- Carries a tilting camera and its servo at a drone's nose.
- Datum: the deck's top, on the centreline below the tilt axis; x to the left, y aft, z up.
- Tilt axis: along x at z = 13.4. The cradle is 22.3 mm wide and turns on a 3.47 mm journal at each side, 2.7 mm long under a flange.
- Deck: starts at y = 5. Pointing down, the 13.4 mm lens reaches z = -1.6, in a bay in the deck's edge.
- Deck posts, 5 mm across, at (±11, 37.5). Nuts, 6.3 mm across and 1.5 mm high, at (±5, 29).
- 2.2 x 8 mm forming screws come up through the 2 mm deck at (-14, 33) and (7, 12.4).
- Servo: ears seat at x = -3.5, with 1.7 mm forming screws at y = 13.4 and 36.8, z = 6.05, driven from the right. Its body starts at z = 1.95.
- Walls at x = ±17.5.
- Link force up to 20 N. The link, from the cradle to the servo's horn, runs at x = -12.8 to -13.8; with the camera down, its edge passes 3.28 mm above the tilt axis.
- 300 a year.

Bearings, servo seat and deck fixing must hold their places to one another, so they are one piece. Its crosswise holes and overhanging cheeks would need several slides in a mould; for 300 a year it is printed in PA12 powder.

A 1.8 mm base fits under the servo's body, with openings for the two nuts and the deck's lens bay repeated at its front. Sleeve-fit holes of 5.3 mm drop over the posts and locate it. Two bosses, 6.2 mm high, take the 6 mm of screw that comes through the deck.

Two cheeks, 2.2 mm thick, lean forward to the tilt axis and leave 0.3 mm beside the cradle. Their holes are reamed to 3.5 mm, since a printed hole is too rough for 0.03 mm of play.

Two pillars, 5.5 mm deep, take the servo's screws. A 3.8 mm way past the right boss lets a straight driver reach the rear one on the bench, before the posts are in the way.

CAD program (build123d, mm):

```python
"""Camera bracket. Stands on the deck round its front posts; carries the servo and the tilt bearings; z = 0 is the deck's top, and y = 0 lies 80.5 mm aft of the tilt axis"""

import math
from build123d import *

UP = (Align.CENTER, Align.CENTER, Align.MIN)
SIDES = (1, -1)
LEAD_IN = 0.3
ARM_Z, ARM_T = 9, 5
MAIN_T = 2
POST_D = 5
MAIN_Z = ARM_Z + ARM_T
DECK_Z = MAIN_Z + MAIN_T
PRESS_NUT_D = 6.3
FRONT_POST, MID_POST = (11, -43), (16, 27.5)
REAR_POST = (11, 70)
POSTS = [(side * x, y) for x, y in (FRONT_POST, MID_POST, REAR_POST) for side in SIDES]
MAIN_NOSE = -75.5
LENS_BAY_HALF, LENS_BAY_END = 7.7, -72.8  # the lens looks straight down through the nose
BAR_L = 35
ANCHOR_Y = -51.5
ANCHOR_PITCH = 10
ANCHOR_AT = [(side * ANCHOR_PITCH / 2, ANCHOR_Y) for side in SIDES]
PRINTED_PLAY = 0.3
PIVOT_Y, PIVOT_Z = -80.5, 29.4
CRANK_OUT = 12.7
LINK_L = 21.5
LINK_RISE = 20
CHEEK_IN, CHEEK_T, CHEEK_EYE_R, CHEEK_REAR, BRACKET_T = 11.45, 2.2, 3, -69.3, 1.8
BRACKET_SCREWS, BRACKET_BOSS_H = [(-14, -47.5), (7, -68.1)], 6.2
DRIVER_WAY = 3.8  # the servo's rear screw and its driver pass the right boss
CHEEK_HOLE = 3.5
FORMING_PILOT = {1.7: 1.3, 2.2: 1.7}  # for thread-forming screws in printed nylon
SERVO_L = 19.6
SERVO_AX = 4.9
SERVO_HOLES = 23.4
HORN_TOP = 9.2
SERVO_X = HORN_TOP - CRANK_OUT
SERVO_Y, SERVO_Z = PIVOT_Y + LINK_L * math.cos(math.radians(LINK_RISE)), PIVOT_Z - LINK_L * math.sin(math.radians(LINK_RISE))
SERVO_SCREW_Y = [SERVO_Y - SERVO_AX + SERVO_L / 2 + side * SERVO_HOLES / 2 for side in SIDES]


def polar(radius, angle):
    return Vector(radius * math.cos(math.radians(angle)), radius * math.sin(math.radians(angle)))


def rounded(corners):
    """A face through corners (x, y) or (x, y, radius)."""
    points, turns = [Vector(*corner[:2]) for corner in corners], []
    for k, (corner, point) in enumerate(zip(corners, points)):
        back, on = (points[k - 1] - point).normalized(), (points[(k + 1) % len(points)] - point).normalized()
        radius, half = corner[2] if len(corner) > 2 else 0, math.radians(back.get_angle(on)) / 2
        reach, crown = radius / math.tan(half), radius / math.sin(half) - radius
        turns.append((point + back * reach, point + (back + on).normalized() * crown, point + on * reach) if radius else (point,))
    edges = []
    for turn, after in zip(turns, turns[1:] + turns[:1]):
        if len(turn) == 3:
            edges.append(Edge.make_three_point_arc(*turn))
        edges.append(Edge.make_line(turn[-1], after[0]))
    face = Face(Wire(edges))
    return face if face.normal_at().Z > 0 else -face


def flipped(corners, sx=-1, sy=1):
    """The mirror image of a run of corners, in the order that carries the outline on."""
    return [(sx * x, sy * y, *rest) for x, y, *rest in reversed(corners)]


def led_in(d, depth=None):
    """Cuts a hole with a chamfer at its mouth into the piece that is being built."""
    return CounterSinkHole(d / 2, d / 2 + LEAD_IN, depth, 90)


def from_below(*points):
    return Locations(*[Plane(point, z_dir=(0, 0, -1)) for point in points])


LENS_BAY = [(LENS_BAY_HALF - 2.5, LENS_BAY_END, 3), (LENS_BAY_HALF + 0.5, MAIN_NOSE, 1)]
PILLAR_W, PILLAR_L = 3.6, 5.5

out, pivot = CHEEK_IN + CHEEK_T, (PIVOT_Y, PIVOT_Z - DECK_Z)
half = [*LENS_BAY, (out, MAIN_NOSE), (out, -58, 4), (17, -54, 3), (17, -45, 3), (FRONT_POST[0] + 4, FRONT_POST[1] + 4, 3)]
with BuildPart() as bracket:
    with BuildSketch():
        add(rounded(half + flipped(half)))
        with Locations(*ANCHOR_AT):  # room for the deck's two nuts
            Circle(PRESS_NUT_D / 2 + 0.5, mode=Mode.SUBTRACT)
    extrude(amount=BRACKET_T)
    with BuildSketch(*[Plane.YZ.offset(side * (CHEEK_IN + CHEEK_T / 2)) for side in SIDES]):
        Polygon((MAIN_NOSE, 0), (CHEEK_REAR, 0), (CHEEK_REAR, 4), Vector(pivot) + polar(CHEEK_EYE_R, 35), Vector(pivot) + polar(CHEEK_EYE_R, 210), align=None)
        with Locations(pivot):
            Circle(CHEEK_EYE_R)
    extrude(amount=CHEEK_T / 2, both=True)
    with Locations(*[(SERVO_X, y + side * 0.1) for y, side in zip(SERVO_SCREW_Y, SIDES)]):
        Box(PILLAR_L, PILLAR_W, SERVO_Z - DECK_Z + 2.5, align=(Align.MIN, Align.CENTER, Align.MIN))
    with Locations(*BRACKET_SCREWS):
        Cylinder(2.6, BRACKET_BOSS_H, align=UP)
    with from_below(*BRACKET_SCREWS):
        led_in(FORMING_PILOT[2.2])
    with from_below(*POSTS[:2]):
        led_in(POST_D + PRINTED_PLAY)
    with Locations(*[Plane((side * out, *pivot), z_dir=(side, 0, 0)) for side in SIDES]):
        led_in(CHEEK_HOLE, CHEEK_T + 1)
    with Locations(*[Plane((SERVO_X, y, SERVO_Z - DECK_Z), z_dir=(-1, 0, 0)) for y in SERVO_SCREW_Y]):
        led_in(FORMING_PILOT[1.7], PILLAR_L + 0.5)
    with Locations(Plane((SERVO_X, SERVO_SCREW_Y[0], SERVO_Z - DECK_Z), z_dir=(-1, 0, 0))):
        Cylinder(DRIVER_WAY / 2, BAR_L / 2, align=UP, mode=Mode.SUBTRACT)

result = bracket.part
```
